All outside connections of a robot arm enter through this panel on the back of its pedestal. With y from the centre line and z from the table, the pedestal offers a flat face 108 mm wide up to z 164, a window of y ±37 from z 21 to 144, and M4 threads at y ±43, z 22 and 86, and y ±47, z 156. It carries an M28 power socket, an M22 signal socket, three M12 air unions, an M12 network socket, a 15-pin D-sub of shell size E and an M4 earth stud. A 63 x 30 mm battery board must pass through it on a 72 x 50 mm door, held by two M3 screws 42 mm apart. People push and pull plugs here by hand, indoors. Yearly need: 1,000.

Everything has to fit in front of a 74 mm wide window, so I stack it in rows: the two large sockets at z 40, air at 68, the battery door at 102, D-sub and network at 136. The panel is 106 x 148 mm and laps the window by at least 7 mm.

I use 2 mm DC01 steel. It takes plug forces over this small span, and clinch nuts and the earth stud press straight into it. The door's cut-out is 66 x 32 mm, which lets the board through with 1 mm to spare at top and bottom. The holes for round sockets and air unions are 0.3 mm over their threads.

The laser cuts all but the D-sub's two screw holes. Only 1 mm of metal is left between them and the cut-out, so they are drilled in a jig afterwards. The paint leaves the clinch holes and the earth point bare.

The part in build123d (millimetres):

```python
"""Rear panel, drawn flat: x is the brief's y, and y is its z from the table. Here z = 0 lies against the pedestal and z = 2 is the outside."""

import math
from build123d import *

CLEAR = {3: 3.4, 4: 4.5, 5: 5.5, 6: 6.6, 8: 9}
CLINCH_HOLE = {3: 4.2, 4: 5.4}
PANEL = 2


def polar(radius, angle):
    return radius * math.cos(math.radians(angle)), radius * math.sin(math.radians(angle))


def circle_of(diameter, count, start=0, x=0):
    """Evenly spaced places on a bolt circle about (x, 0)."""
    return [(x + u, v) for u, v in (polar(diameter / 2, start + 360 * k / count) for k in range(count))]


REAR_SCREWS = [(side * y, z) for y, z in ((43, 22), (43, 86), (47, 156)) for side in (1, -1)]
PORT_THREAD, PANEL_PLAY = 12, 0.3  # the air unions and the network socket are M12 x 1
AIR_PITCH = 16.5
DSUB_CUT, DSUB_PITCH, DSUB_HOLE = (19.8, 11.4), 25, 3.2  # D-sub shell size E, 15 pins
REAR_HALF, REAR_LOW, REAR_HIGH = 53, 14, 162
REAR_SOCKETS, SOCKET_THREADS, REAR_EARTH = [(-17, 40), (21, 40)], (28, 22), (4, 26)  # power and signal
DOOR_LEVEL = 102
DOOR_CUT = (66, 32)
DOOR_SCREW = 21
REAR_AIR_LEVEL, REAR_USER_AT, REAR_NETWORK_AT = 68, (-19, 136), (21, 136)


def pierced(outline, thick, *holes):
    """A flat sheet with groups of round holes (diameter, places)."""
    with BuildPart() as sheet:
        with BuildSketch():
            add(outline)
            for diameter, places in holes:
                with Locations(places):
                    Circle(diameter / 2, mode=Mode.SUBTRACT)
        extrude(amount=thick)
    return sheet.part


def dsub_holes(x, y, turn):
    return [(x + u, y + v) for u, v in circle_of(DSUB_PITCH, 2, turn)]


REAR_AIR = [(k * AIR_PITCH, REAR_AIR_LEVEL) for k in (-1, 0, 1)]
DOOR_SCREWS = [(0, DOOR_LEVEL - DOOR_SCREW), (0, DOOR_LEVEL + DOOR_SCREW)]

with BuildSketch() as outline:
    with Locations((0, (REAR_LOW + REAR_HIGH) / 2)):
        RectangleRounded(2 * REAR_HALF, REAR_HIGH - REAR_LOW, 4)
    with Locations((0, DOOR_LEVEL)):
        RectangleRounded(*DOOR_CUT, 2, mode=Mode.SUBTRACT)
    with Locations(REAR_USER_AT):
        RectangleRounded(*DSUB_CUT, 2, mode=Mode.SUBTRACT)

result = pierced(outline.sketch, PANEL, (CLEAR[4], REAR_SCREWS), *[(d + PANEL_PLAY, [at]) for d, at in zip(SOCKET_THREADS, REAR_SOCKETS)],
               (PORT_THREAD + PANEL_PLAY, REAR_AIR + [REAR_NETWORK_AT]), (CLINCH_HOLE[3], DOOR_SCREWS), (DSUB_HOLE, dsub_holes(*REAR_USER_AT, 0)), (4, [REAR_EARTH]))
```
